Where the carriage of a slotted air cylinder moves along, two strips must part: a soft sealing belt goes down and a dust band goes up. Design the guide at the front of the carriage's fin that holds them apart.

Take the bore axis and the carriage's middle as datum, x outward. The fin ends at x 24, is 3.4 mm thick, and has a 2 mm hole, 3.5 deep, at z 15.6. It runs in a 4 mm slit. Below the fin is a sleeve whose bore is 14 mm across.

The belt's web follows a sagging arc of radius 120, lowest at z 2.2. It carries two ribs, 1.4 high and 2.5 apart at their roots. Only the web may be pushed. The band's underside follows an arch of radius 87, highest at z 21.8.

Contact is light, greased, at up to 1 m/s. 12,000 pieces a year.

Both strips slide over this piece, so I mould it in acetal, which runs well on greased polyurethane. The mould parts in its middle plane, as both sides are alike.

The blade is 3.4 mm thick, like the fin, and reaches 7 mm past it. Its top runs straight, 0.16 to 0.2 mm below the band's arch, and slopes away over the last 1.5 mm; its lower edge stays 0.4 mm above the belt's ribs.

Below the blade hangs a keel 2.2 mm thick, which fits the 2.5 mm between the ribs. Its lower edge runs straight, 0.16 to 0.24 mm above the web's path, and slopes away over the last 2 mm; it pushes the belt by its middle only. The keel also reaches 4 mm back under the fin, inside the sleeve.

Sharp corners would scrape the belt and the band's underside, so the four that the strips slide on are rounded to 1 mm: the keel's lower ones at x 20 and 29, and the blade's top ones at x 24 and 29.5.

A peg 3 mm long goes into the fin's hole. Its core is slightly oversize and four small ribs are crushed on entry, so it holds without a screw.

CAD program (CadQuery, mm):

```python
"""Belt separator. Here z counts from the cylinder's base, 17 mm below the bore axis; x counts from the carriage's middle."""

import cadquery as cq
from math import sqrt

AXIS_Z = 17  # piston axis above the base
PEG_TIGHT = 0.04
PEG_RIB = 0.12
BAND_SEAT_Z = 29.8
BELT_WEB_Z = 28.2
BELT_RIB_Z = 29.6
BELT_DIP = 9
BELT_R = 120
BAND_RISE = 9
BAND_R = 87
STEM_D = 14
FIN_END = 24
FIN_T = 3.4
CREST_Z = 31
SEPARATOR_L, KEEL_T, PEG_Z, PEG_D, PEG_L = 7, 2.2, 32.6, 2, 3
SLIDE_R = 1  # radius of the corners that the strips slide on


def ribbed_peg(d, length, core):
    """A peg along z for a hole of this diameter; its four ribs are crushed as it goes in."""
    r = d / 2
    ribs = cq.Workplane("XY").polygon(4, d + 2 * PEG_RIB).extrude(length)
    peg = ribs.union(cq.Workplane("XY").circle(r + core).extrude(length))
    bevel = (
        cq.Workplane("XZ")
        .polyline([(r - 0.3, length), (r + 0.2, length), (r + 0.2, length - 0.8)])
        .close()
        .revolve(360, (0, 0), (0, 1))
    )
    return peg.cut(bevel)


def arc_z(x, top, radius):
    """Height of an arc at x; a negative radius sags."""
    return top - radius + radius * sqrt(1 - (x / radius) ** 2)


def make_belt_separator():
    """Its keel runs between the belt's ribs and its top under the band; it hugs the end of the fin."""
    tip = FIN_END + SEPARATOR_L

    def belt(x, above):
        return (x, arc_z(x, BELT_WEB_Z - BELT_DIP + above, above - BELT_R))

    def band(x):
        return (x, arc_z(x, BAND_SEAT_Z + BAND_RISE - 0.15, BAND_R - 0.15))

    over_ribs = BELT_RIB_Z - BELT_WEB_Z + 0.4
    part = (
        cq.Workplane("XZ")
        .polyline([belt(FIN_END, over_ribs), belt(tip, over_ribs), (tip, CREST_Z), band(tip - 1.5), band(FIN_END)])
        .close()
        .extrude(FIN_T / 2, both=True)
    )
    keel = [belt(FIN_END - 4, 0.15), belt(tip - 2, 0.15), belt(tip, over_ribs), (FIN_END, CREST_Z - 4), (FIN_END, AXIS_Z + STEM_D / 2 - 0.15), (FIN_END - 4, AXIS_Z + STEM_D / 2 - 0.15)]
    part = part.union(cq.Workplane("XZ").polyline(keel).close().extrude(KEEL_T / 2, both=True))
    # Sharp corners would scrape the strips
    corners = [band(FIN_END), band(tip - 1.5), belt(FIN_END - 4, 0.15), belt(tip - 2, 0.15)]
    edges = [part.edges(cq.selectors.NearestToPointSelector((x, 0, z))).val() for x, z in corners]
    part = part.newObject(edges).fillet(SLIDE_R)
    peg = ribbed_peg(PEG_D, PEG_L, PEG_TIGHT).rotate((0, 0, 0), (0, 1, 0), -90)
    return part.union(peg.translate((FIN_END, 0, PEG_Z)))


result = make_belt_separator()
```
